Background: this shaft takes torque from a gearmotor to a mower's wheel and carries the wheel. Datum: the gearmotor's front face; distances run along the axle toward the rim, mm.

Requirements:
- Gearmotor shaft: 7 mm hexagon, from 2.5 to 12.
- Two bearings 12 x 28 x 8, at 6 to 14 and 17 to 25. The hub must stay put in them lengthwise; a DIN 471 ring fits below 6.
- Lip seal for a 15 mm shaft, at 26 to 30.
- Moulded rim: hexagonal socket 17.25 across flats, corners rounded 1.2, from 31.5 to its floor at 37, with a radius of 0.5 round the floor. An M5 screw pulls it on and reaches 8 mm past the floor.
- Torque 3.6 N m, 7 peak.
- Wheel load 180 N, acting at -15.5.
- Wet grass and hosing. 8,000 a year.

Starting from 17 mm hexagon bar gives the rim's driving faces for nothing; the rest is turned. Stainless 303 cuts freely and stands wet grass.

The wheel's load acts far behind the bearings, so the hub bends most at its shoulder, at 25: 180 N x 40.5 mm = 7.3 N m. On 12 mm diameter with the 5 mm screw hole that is about 44 MPa. At the circlip's groove the 7.1 mm broached socket leaves 1.65 mm of wall at its corners; even if the whole peak torque passed there, it would make only about 32 MPa.

The shoulder and the circlip hold the inner rings between them. Beyond the shoulder a 15 mm track carries the seal.

The hexagon's corners would measure 19.6 mm and foul the radii in the rim's socket. They are turned down to 19.2 mm, and the end is chamfered, so the rim seats fully on the end face.

CAD program (FreeCAD, mm):

```python
"""Wheel hub. z runs along the axle toward the rim; the gearmotor's front face lies at z = 13."""

import math
import FreeCAD as App
import Part
from FreeCAD import Vector

DRIVE_HEX = 7
HUB_BEARING = (12, 28, 8)  # 6001
INNER_BEARING_Y = 19
OUTER_BEARING_Y = 30
HUB_START, HUB_TRACK_D, HUB_HEX, HUB_CORNERS_D, HUB_HEX_Y, HUB_END = 16, 15, 17, 19.2, 44, 50


def polar(r, degrees):
    return r * math.cos(math.radians(degrees)), r * math.sin(math.radians(degrees))


def hexagon(across_flats, start, end):
    """A hexagonal prism between two levels, with a corner on +x."""
    r = across_flats / 2 / math.cos(math.pi / 6)
    points = [Vector(*polar(r, 60 * k), start) for k in range(6)]
    return Part.Face(Part.makePolygon(points + points[:1])).extrude(Vector(0, 0, end - start))


def bore(d, start, end):
    return Part.makeCylinder(d / 2, end - start, Vector(0, 0, start))


def lathe(profile):
    """Revolves (radius, z) corners about the z axis."""
    points = [Vector(r, 0, z) for r, z in profile]
    return Part.Face(Part.makePolygon(points + points[:1])).revolve(Vector(0, 0, 0), Vector(0, 0, 1), 360)


def groove(floor_d, shaft_d, start, width):
    return lathe([(floor_d / 2, start), (shaft_d / 2 + 2, start), (shaft_d / 2 + 2, start + width), (floor_d / 2, start + width)])


HUB_SHOULDER = OUTER_BEARING_Y + HUB_BEARING[2]
HUB_PROFILE = [(HUB_BEARING[0] / 2 - 0.5, HUB_START), (HUB_BEARING[0] / 2, HUB_START + 0.5), (HUB_BEARING[0] / 2, HUB_SHOULDER), (HUB_TRACK_D / 2 - 0.3, HUB_SHOULDER),
               (HUB_TRACK_D / 2, HUB_SHOULDER + 0.6), (HUB_TRACK_D / 2, HUB_HEX_Y)]
HEX_END = [(HUB_HEX / 2 - 0.7, HUB_END), (HUB_CORNERS_D / 2, HUB_END - 1)]  # a chamfer and turned corners clear the radii in the rim's socket
CLIP_Y, CLIP_W, CLIP_GROOVE_D = INNER_BEARING_Y - 1.1, 1.1, 11.5  # for DIN 471 12
SOCKET_DEPTH, SOCKET_LEAD_IN, HUB_TAP_DEPTH = 10, 0.9, 14

hub = lathe([(0, HUB_START), *HUB_PROFILE, (HUB_CORNERS_D / 2, HUB_HEX_Y), *HEX_END[::-1], (0, HUB_END)])
hub = hub.common(hexagon(HUB_HEX, HUB_START, HUB_END)).removeSplitter()
hub = hub.cut(groove(CLIP_GROOVE_D, HUB_BEARING[0], CLIP_Y, CLIP_W))
hub = hub.cut(hexagon(DRIVE_HEX + 0.1, HUB_START, HUB_START + SOCKET_DEPTH))
hub = hub.cut(bore(DRIVE_HEX + 0.1, HUB_START, HUB_START + SOCKET_DEPTH + 2)).removeSplitter()
mouth_r = (DRIVE_HEX + 0.1) / 2 + SOCKET_LEAD_IN
hub = hub.cut(Part.makeCone(mouth_r, mouth_r - 2 * SOCKET_LEAD_IN, 2 * SOCKET_LEAD_IN, Vector(0, 0, HUB_START)))
hub = hub.cut(bore(5, HUB_END - HUB_TAP_DEPTH, HUB_END))

result = hub.removeSplitter()
Part.show(result)
```
